Enamelled copper coils are wound by needle straight into a steel stator. Each slot needs insulation between the coils and the laminations.

- Slot, measured by radius from the motor's axis: 6.56 mm wide at 24.8 mm, widening evenly to 13.2 mm at its floor at 37.2 mm, with 1 mm corners.
- Inward of 24.8 mm the tooth tips close in, to an opening 2.4 mm wide at 23.9 mm. Their backs must be covered too, but the needle needs the opening.
- Stack length 45 mm; 3 mm is free beyond each end before the coils turn.
- Inverter supply from 400 V mains; copper up to 155 °C; varnish is applied afterwards.
- Copper needs the space: insulation may take at most a tenth of the slot.

There are twelve slots in a motor and 4,000 motors a year, so 48,000 pieces.

The insulation must be thin, tough against sharp laminations and safe at 155 °C. Aramid paper does this at 0.25 mm. Along about 41 mm of slot outline it takes 10.2 mm² of some 122 mm², or 8%; a moulded wall of 0.5 mm would take twice that.

The liner is one strip, cut on a steel-rule die and folded hot to the slot's shape. Its outer corners have the slot's 1 mm radius, so it lies flat on the floor and gives no room away.

At the inner end each side folds back into a lip 2.1 mm long. The lips cover the backs of the tooth tips and end about 0.17 mm short of the opening's edges, clear of the needle. They also hook the liner in place while the coils are wound.

It is 51 mm long, 3 mm past the stack at each end, which keeps the copper away from the laminations' edges. The varnish later bonds it in.

The part in build123d (millimetres):

```python
"""Slot liner. It lines the slot, and its lips cover the backs of the shoes."""

from math import atan2, cos, pi, sin, tan
from build123d import *

STACK = 45
STATOR_BORE = 46
SLOTS = 12
TOOTH = 6.5
SLOT_FLOOR = 37.2
LINER = 0.25
OVERHANG = 3


def outline(*corners):
    """A face from corners (x, y) or (x, y, radius)."""
    with BuildSketch() as shape:
        Polygon(*[c[:2] for c in corners], align=None)
        for x, y, r in (c for c in corners if len(c) == 3):
            fillet(shape.vertices().sort_by_distance((x, y, 0))[0], r)
    return shape.sketch if shape.face().normal_at().Z > 0 else Sketch([-shape.face()])


def both_sides(half):
    """Corners on one side of X, and their mirror image."""
    return [*half, *[(x, -y, *r) for x, y, *r in reversed(half)]]


HALF_PITCH = pi / SLOTS
TIP_R, SHOE = STATOR_BORE / 2 + 1.8, (STATOR_BORE / 2 + 0.9, 1.2)  # a tooth's shoe runs from TIP_R to the slot's opening


def slot_side(along, inset=0):
    """Half the slot's width so far out along its middle."""
    return along * tan(HALF_PITCH) - (TOOTH / 2 + inset) / cos(HALF_PITCH)


LINER_R, LIP_R, LIP = 0.75, 0.3, 2.1
LIP_ANGLE = atan2(slot_side(TIP_R) - SHOE[1], TIP_R - SHOE[0])

def side(inset):
    slant = (LIP_ANGLE + HALF_PITCH) / 2
    reach = inset / cos(LIP_ANGLE - slant)
    return [(TIP_R - LIP * cos(LIP_ANGLE) + inset * sin(LIP_ANGLE), slot_side(TIP_R) - LIP * sin(LIP_ANGLE) - inset * cos(LIP_ANGLE)),
            (TIP_R + reach * sin(slant), slot_side(TIP_R) - reach * cos(slant), LIP_R + LINER - inset),
            (SLOT_FLOOR - inset, slot_side(SLOT_FLOOR - inset, inset), LINER_R + LINER - inset)]

with BuildPart() as liner:
    extrude(outline(*both_sides(side(0)), *both_sides(side(LINER))[::-1]), STACK + 2 * OVERHANG)

result = liner.part
```
